Feed diced meat from a hopper to a knife, turned by a hand crank, clockwise seen from behind.

Stations run forward from the rear end of the barrel's bearing:
- Bearing: 0 to 10.5, bore 24.9 to 25.1 mm. A steel thrust washer, 25 × 35 × 1 mm, follows.
- Barrel ribs: crests at 22.7 mm radius at 13.5, growing 0.046 mm per mm up to 135. The hopper opens from about 16 to 95.
- Crank hub: a hexagon 17.8 mm across flats, entering to 22.5. Its clips hold on a stud with a 17.2 mm round base, which is fixed in this part from 35.5 to 38.
- Knife pin: a 15 mm round head from 118 to 129, then a 9 mm square.
- Knife: back face at 133.9. A wave washer, 12.2 × 18 mm and 0.8 mm high, sits behind it.

Loads are 3.8 N m and 400 N of thrust. No water may stay inside. The yearly need is 100,000 pieces.

Clockwise turning with forward feed calls for a left-hand flight. It makes 3.75 turns, and its lead shortens from 38 to 17 mm to pack the meat before the knife. The tip follows the ribs with 0.6 mm of clearance.

I mould it in acetal, which runs well in the bearing, directly over the knife pin. The flight is 3.6 mm thick at the tip, because a thicker one would sink, and its flanks slope so that the mould's quarters release it.

A solid 24 mm root would also sink and cool slowly, so it is hollow with a 3.7 mm wall. Torsion there is only about 2 MPa. The stud's base closes the hollow and is welded in all round.

The tail has an 18 mm hexagon socket. A narrow face, out to 15 mm radius, bears on the washer: 400 N on 216 mm² is 1.9 MPa. A disc in front keeps meat off it. At the nose a rim backs the knife, and a 0.8 mm recess holds the wave washer.

The model, in FreeCAD:

```python
"""Auger. X runs forward along its axis; the brief's station 0, the rear end of the barrel's bearing, lies at x = -51.5 (TAIL_X)."""

import math
import FreeCAD as App
import Part
from FreeCAD import Vector

DRAFT = 0.6
SLOPE = math.tan(math.radians(DRAFT))
TAIL_X = -51.5
THRUST_X = -41
WALL_X = -38
MOUTH_X = 87.5
CREST_R = 22.7
CREST_TAPER = 0.046
ROOT_R, TAIL_R, DISC_X = 12, 12.4, WALL_X + 0.7
LAND_R, NOSE_R = 15, 9.5  # the auger's thrust face and the recess for the knife's spring
SOCKET_HEX, SOCKET_END, PLUG_X, PLUG_T, PLUG_R, CORE_END = 18, -27, -13.5, 2.5, 8.6, 64.5
FLIGHT_X, FLIGHT_TURNS, LEAD_REAR, LEAD_FRONT, FLIGHT_GAP = -26, 3.75, 38, 17, 0.6
FLIGHT_TIP, FLANK = 3.6, 0.25  # a thicker flight would sink in the mould
WASHER_T = 1
WAVE_HIGH = 0.8
PIN_X, PIN_HEAD_D, PIN_HEAD, PIN_SQUARE, PIN_CORNER, PIN_D = 66.5, 15, 11, 9, 1.5, 8
KNIFE_T = 2.8
PLATE_T = 2.3
SHOULDER_X, PLATE_X = THRUST_X + WASHER_T, MOUTH_X - PLATE_T
KNIFE_X = PLATE_X - KNIFE_T
NOSE_X = KNIFE_X - WAVE_HIGH
SQUARE_L, PIN_L = PLATE_X - 0.6 - PIN_X, MOUTH_X + 3 - PIN_X

ORIGIN, AXIS = Vector(0, 0, 0), Vector(1, 0, 0)


def turned(points):
    """Revolves an outline of (along, radius) points about the auger's axis."""
    outline = Part.makePolygon([Vector(x, r, 0) for x, r in points + points[:1]])
    return Part.Face(outline).revolve(ORIGIN, AXIS, 360)


def rims(shape, radius):
    """The circular edges of the given radius."""
    return [e for e in shape.Edges if isinstance(e.Curve, Part.Circle) and abs(e.Curve.Radius - radius) < 1e-4]


def crest_r(x):
    return CREST_R + CREST_TAPER * (x - WALL_X)


def flight(turn):
    """The left-hand flight after so many turns: its place along X, its angle and its lead, which shortens toward the knife."""
    lead = LEAD_REAR + (LEAD_FRONT - LEAD_REAR) * turn / FLIGHT_TURNS
    return FLIGHT_X + turn * (LEAD_REAR + lead) / 2, -45 - 360 * turn, lead


def flight_section(turn):
    """A round tip and hollow flanks, which slope enough to leave the mould."""
    x, angle, lead = flight(turn)
    tip = crest_r(x) - FLIGHT_GAP
    radii = (ROOT_R - 1.5, (ROOT_R + tip) / 2 - 1, tip - 1.5)
    rear, front = (
        [Vector(x + side * (FLIGHT_TIP / 2 + FLANK * lead / math.tau * math.log(radii[2] / r)), r, 0) for r in radii]
        for side in (-1, 1)
    )
    section = Part.Wire([
        Part.Arc(rear[0], rear[1], rear[2]).toShape(),
        Part.Arc(rear[2], Vector(x, tip, 0), front[2]).toShape(),
        Part.Arc(front[2], front[1], front[0]).toShape(),
        Part.LineSegment(front[0], rear[0]).toShape(),
    ])
    return section.rotated(ORIGIN, AXIS, angle)


def auger_room():
    # The hexagon socket for the crank's hub, the plug's seat, and the hollow of the root, which the plug shuts for good
    mouth = SOCKET_HEX / 2
    end = mouth - SLOPE * (SOCKET_END - TAIL_X)
    flats = Part.Face(Part.makePolygon([
        Vector(TAIL_X, -mouth, -SOCKET_HEX), Vector(SOCKET_END, -end, -SOCKET_HEX),
        Vector(SOCKET_END, end, -SOCKET_HEX), Vector(TAIL_X, mouth, -SOCKET_HEX),
        Vector(TAIL_X, -mouth, -SOCKET_HEX),
    ])).extrude(Vector(0, 0, 2 * SOCKET_HEX))
    socket = flats.common(flats.rotated(ORIGIN, AXIS, 60)).common(flats.rotated(ORIGIN, AXIS, 120))
    core_r = PLUG_R - 0.3 - SLOPE * (CORE_END - PLUG_X)
    hollow = turned([
        (SOCKET_END, 0), (SOCKET_END, PLUG_R + 0.1), (PLUG_X - PLUG_T, PLUG_R), (PLUG_X, PLUG_R), (PLUG_X, PLUG_R - 0.3),
        (CORE_END, core_r), (CORE_END, 0),
    ])
    hollow = hollow.makeFillet(0.5, rims(hollow, core_r))
    return socket.fuse(hollow)


def make_knife_pin():
    # A round knurled head in the auger, a square for the knife, a journal for the plate
    pin = turned([
        (0, 0), (0, PIN_HEAD_D / 2), (PIN_HEAD, PIN_HEAD_D / 2), (PIN_HEAD, PIN_D / 2),
        (PIN_L - 1, PIN_D / 2), (PIN_L, PIN_D / 2 - 1), (PIN_L, 0),
    ])
    pin = pin.makeFillet(0.5, rims(pin, PIN_HEAD_D / 2))
    square = Part.makeBox(SQUARE_L, PIN_SQUARE, PIN_SQUARE, Vector(0, -PIN_SQUARE / 2, -PIN_SQUARE / 2))
    square = square.makeFillet(PIN_CORNER, [e for e in square.Edges if e.BoundBox.XLength > 1])
    return pin.fuse(square).removeSplitter()


disc = CREST_R - FLIGHT_GAP
root_x = DISC_X + 2.4

# Tail, a narrow thrust face close round it, a disc that keeps the meat off that, root, and a nose whose rim backs the knife
auger = turned([
    (TAIL_X, 0), (TAIL_X, TAIL_R - 0.1), (SHOULDER_X, TAIL_R), (SHOULDER_X, LAND_R), (DISC_X, LAND_R + 0.2), (DISC_X, disc),
    (DISC_X + 2, disc), (root_x, ROOT_R), (KNIFE_X, ROOT_R - 0.8), (KNIFE_X, NOSE_R), (NOSE_X, NOSE_R - 0.1), (NOSE_X, 0),
])
auger = auger.makeFillet(0.8, rims(auger, ROOT_R))

sections = [flight_section(k / 16) for k in range(round(16 * FLIGHT_TURNS) + 1)]
spiral = Part.makeLoft(sections, True, False, False, 8)
auger = auger.fuse(spiral)
auger = auger.cut(auger_room()).cut(make_knife_pin().translated(Vector(PIN_X, 0, 0)))

result = auger
Part.show(result)
```
